Design the fixed half of a drone arm's fold joint. Datum: the fold axis; x outward, y along the axis, z up.
- Plates at z ±17.5, each with four M3 × 8 screws reaching 6 mm in, at x −37.5 and −17.5, y ±11.25.
- Arm tongue, 19 mm wide and 21 mm over its bushes, tail radius 14.2; at x 9 it widens to 30 mm. Raised, it presses inward with 540 N at x −10, z 10.5 to 13; folded 90° down, it stops at x −14.5.
- Pivot pin, 5 mm. Its oblong head, 9 × 7 × 3.8, starts at y 10.5 and mustn't turn; an 8 mm disc spring bears at y −13.5.
- Lock pin, 4.9 mm, 29.4 between its knobs, at x −11, z 4.5. It slides 6 mm inward and 2 outward, pushed by a 4 mm coil spring on an M5 × 6 plug behind.
- Wires: a 12 mm lane inward below the axis, 5 mm clear of the folded arm.

Light, outdoors, 1,200 a year.

One block has to tie both plates, the pivot and the lock together, so I mill it from 6061-T6 and anodise it. At 29 mm wide it leaves the lock's knobs 0.2 mm free on each side.

The fork is 21.3 mm wide, with the play on the side of the pin's head. That leaves cheeks of 4.0 and 3.7 mm. The 540 N stop force pulls each cheek with 270 N; beside the oblong hole 8 × 3.7 mm remains, so about 9 MPa. The stop is a bridge across the top, 7 mm high, which joins the cheeks where the tongue presses.

Slots 5 mm wide through both cheeks guide the lock pin, and a bore from the back holds its spring, with an M5 thread for the plug. A window below the axis passes the wires, and the front edge under it is cut back 5 mm. Pockets above and below and flutes in the sides take out mass between the screws.

The model, in CadQuery:

```python
"""Hinge root."""

import cadquery as cq
import math

PLATE_GAP = 35
PITCH = {2: 0.4, 2.5: 0.45, 3: 0.5, 5: 0.8}
TAP_DRILL = {2: 1.6, 2.5: 2.05, 3: 2.5, 5: 4.2}
DRILL_POINT = 118
RUN_OUT = 2  # pitches of plain hole under a blind thread
LEAD_IN = 0.3
ROOT_W, ROOT_BACK, ROOT_FRONT = 29, -41.5, -14.5
ROOT_SCREW_X, ROOT_SCREW_Y, ROOT_THREAD = (-37.5, -17.5), 11.25, 7
LOCK_X, LOCK_Z = -11, 4.5
STOP_X = -10  # the face that the tongue bears on in flight
CHEEK_TOP, CHEEK_LOW, CHEEK_END, CHEEK_DIP = 10.5, -5.5, 7.5, 1
CHEEK_NOSE_R, CHEEK_CHIN_R, CHEEK_ROOT_R = 2.5, 5, 5.5
FORK_W, POCKET_R = 21, 3.2
FORK_PLAY, FORK_LEAD_IN = 0.3, 0.8  # the play lies at the left cheek, where the pivot pin's head takes it up
FORK_Y = (-FORK_W / 2, FORK_W / 2 + FORK_PLAY)
WIRE_W, WIRE_WINDOW_Z = 12, (-10, -0.5)  # the lane of the motor's leads, as wide in the root as in the tongue
WIRE_RELIEF_X, WIRE_RELIEF_R = ROOT_FRONT - 5, 4  # under that lane, root and lower plate stay 5 clear of the folded arm; a lead is 3.5 thick
HOLLOW_X = -24  # behind this the root is hollowed
LIGHT_W, LIGHT_X, LIGHT_FLOOR = 15, (-39, -18), 9  # pockets above and below
FLUTE_FLOOR = 4
FLUTES = [(-36, -25, LOCK_Z), (-36, -21, -4.5), (-31, -24, 12.5), (-31, -24, -13.5)]
PIVOT_D = 5
PIVOT_HEAD = (9, 7)
PIVOT_SEAT_D, PIVOT_SEAT_DEPTH = 8.2, 1
LOCK_D = 5
LOCK_TRAVEL = 6
LOCK_TAKE_UP = 2  # the slots run on past the pin, which moves outward up a ramp on the arm's tongue to take up tolerances and wear
PLUG_THREAD = 7.2


def outline(corners):
    """A face through corners (x, y) or (x, y, radius)."""
    points = [c[:2] for c in corners]
    sketch = cq.Sketch().polygon([*points, points[0]])
    for x, y, *radius in corners:
        if radius:
            sketch = sketch.reset().vertices(cq.selectors.NearestToPointSelector((x, y, 0))).fillet(radius[0])
    return sketch.reset()


def pairs(xs, y):
    return [(x, side * y) for x in xs for side in (1, -1)]


def drill_depth(size, thread):
    return thread + RUN_OUT * PITCH[size]


def tapped(size, thread):
    """A blind tapped hole, going down from z = 0."""
    core, depth = TAP_DRILL[size] / 2, drill_depth(size, thread)
    point = core / math.tan(math.radians(DRILL_POINT / 2))
    return (
        cq.Workplane("XZ")
        .polyline([(0, 0), (size / 2, 0), (size / 2, -thread), (core, -thread), (core, -depth), (0, -depth - point)])
        .close()
        .revolve(360, (0, 0, 0), (0, 1, 0))
    )


def side_plane(side, y):
    """The face at side * y, looking outward."""
    return cq.Plane(origin=(0, side * y, 0), xDir=(1, 0, 0), normal=(0, side, 0))


ROOT_SCREWS = pairs(ROOT_SCREW_X, ROOT_SCREW_Y)


def root_side():
    """The root seen along the pivot."""
    h = PLATE_GAP / 2
    return outline([(ROOT_BACK, -h), (ROOT_FRONT, -h), (ROOT_FRONT, CHEEK_LOW, CHEEK_ROOT_R), (CHEEK_END, CHEEK_LOW, CHEEK_CHIN_R),
                    (CHEEK_END, CHEEK_TOP - CHEEK_DIP, CHEEK_NOSE_R), (0, CHEEK_TOP - CHEEK_DIP, CHEEK_ROOT_R), (-3 * CHEEK_DIP, CHEEK_TOP),
                    (STOP_X, CHEEK_TOP), (STOP_X, h), (ROOT_BACK, h)])


def side_slot(x0, x1, z, y=0):
    return cq.Workplane("XZ", origin=((x0 + x1) / 2, y, z)).slot2D(x1 - x0 + LOCK_D, LOCK_D)


def lock_slot():
    return side_slot(LOCK_X - LOCK_TRAVEL, LOCK_X + LOCK_TAKE_UP, LOCK_Z)


def pocket(x0, x1, y0, y1, radius=POCKET_R):
    return outline([(x0, y0, radius), (x1, y0, radius), (x1, y1, radius), (x0, y1, radius)])


def fork_gap():
    return pocket(ROOT_FRONT, CHEEK_END + 3 * POCKET_R, *FORK_Y)


def fork_mouth():
    """The lead-in at the ends of the cheeks, seen from above."""
    right, left = FORK_Y
    return outline([(CHEEK_END - FORK_LEAD_IN, right), (CHEEK_END, right - FORK_LEAD_IN), (CHEEK_END, left + FORK_LEAD_IN), (CHEEK_END - FORK_LEAD_IN, left)])


def tail_room():
    """Squares the corners of the fork, where the tongue's tail swings and its heels land."""
    return pocket(*FORK_Y, -PLATE_GAP / 2, CHEEK_TOP)


def wire_window(width):
    return pocket(-width / 2, width / 2, *WIRE_WINDOW_Z)


def wire_relief():
    return pocket(WIRE_RELIEF_X, ROOT_FRONT + 2 * WIRE_RELIEF_R, -WIRE_W / 2, WIRE_W / 2, WIRE_RELIEF_R)


def light_pocket(front):
    return pocket(LIGHT_X[0], front, -LIGHT_W / 2, LIGHT_W / 2)


h = PLATE_GAP / 2
below = cq.Workplane("XY", origin=(0, 0, -h))
back = cq.Workplane("YZ", origin=(ROOT_BACK, 0, 0))

root = (
    cq.Workplane("XZ").placeSketch(root_side()).extrude(ROOT_W / 2, both=True)
    .cut(below.placeSketch(fork_gap()).extrude(h + CHEEK_TOP, combine=False))
    .cut(cq.Workplane("XY").placeSketch(fork_mouth()).extrude(h, both=True))
    .cut(cq.Workplane("YZ", origin=(ROOT_FRONT, 0, 0)).placeSketch(tail_room()).extrude(CHEEK_END - ROOT_FRONT))
    .cut(back.placeSketch(wire_window(FORK_W)).extrude(HOLLOW_X - ROOT_BACK, combine=False))
    .cut(cq.Workplane("YZ", origin=(HOLLOW_X, 0, 0)).placeSketch(wire_window(WIRE_W)).extrude(ROOT_FRONT - HOLLOW_X))
    .cut(below.placeSketch(wire_relief()).extrude(h + sum(WIRE_WINDOW_Z) / 2, combine=False))
    .cut(cq.Workplane("XY", origin=(0, 0, LIGHT_FLOOR)).placeSketch(light_pocket(LIGHT_X[1])).extrude(h - LIGHT_FLOOR))
    .cut(below.placeSketch(light_pocket(HOLLOW_X)).extrude(h + WIRE_WINDOW_Z[0], combine=False))
    .cut(lock_slot().extrude(ROOT_W / 2, both=True))
)

for side in (1, -1):
    for flute in FLUTES:
        root = root.cut(side_slot(*flute, y=-side * FLUTE_FLOOR).extrude(side * ROOT_W / 2))

root = (
    root
    .cut(cq.Workplane(side_plane(1, ROOT_W / 2)).slot2D(*PIVOT_HEAD).extrude(-ROOT_W / 2))
    .cut(cq.Workplane(side_plane(1, ROOT_W / 2 - LEAD_IN)).slot2D(*PIVOT_HEAD).extrude(LEAD_IN, taper=-45))
    .copyWorkplane(cq.Workplane(side_plane(-1, ROOT_W / 2)))
    .cboreHole(PIVOT_D, PIVOT_SEAT_D, PIVOT_SEAT_DEPTH, ROOT_W / 2)
)

# the spring's bore and its plug
spring = cq.Workplane("YZ", origin=(ROOT_BACK, 0, LOCK_Z))
root = (
    root
    .cut(spring.circle(TAP_DRILL[5] / 2).extrude(LOCK_X - LOCK_TRAVEL - ROOT_BACK, combine=False))
    .cut(spring.circle(5 / 2).extrude(PLUG_THREAD, combine=False))
)

for x, y in ROOT_SCREWS:
    screw = tapped(3, ROOT_THREAD).translate((x, y, h))
    root = root.cut(screw).cut(screw.mirror("XY"))

result = root
```
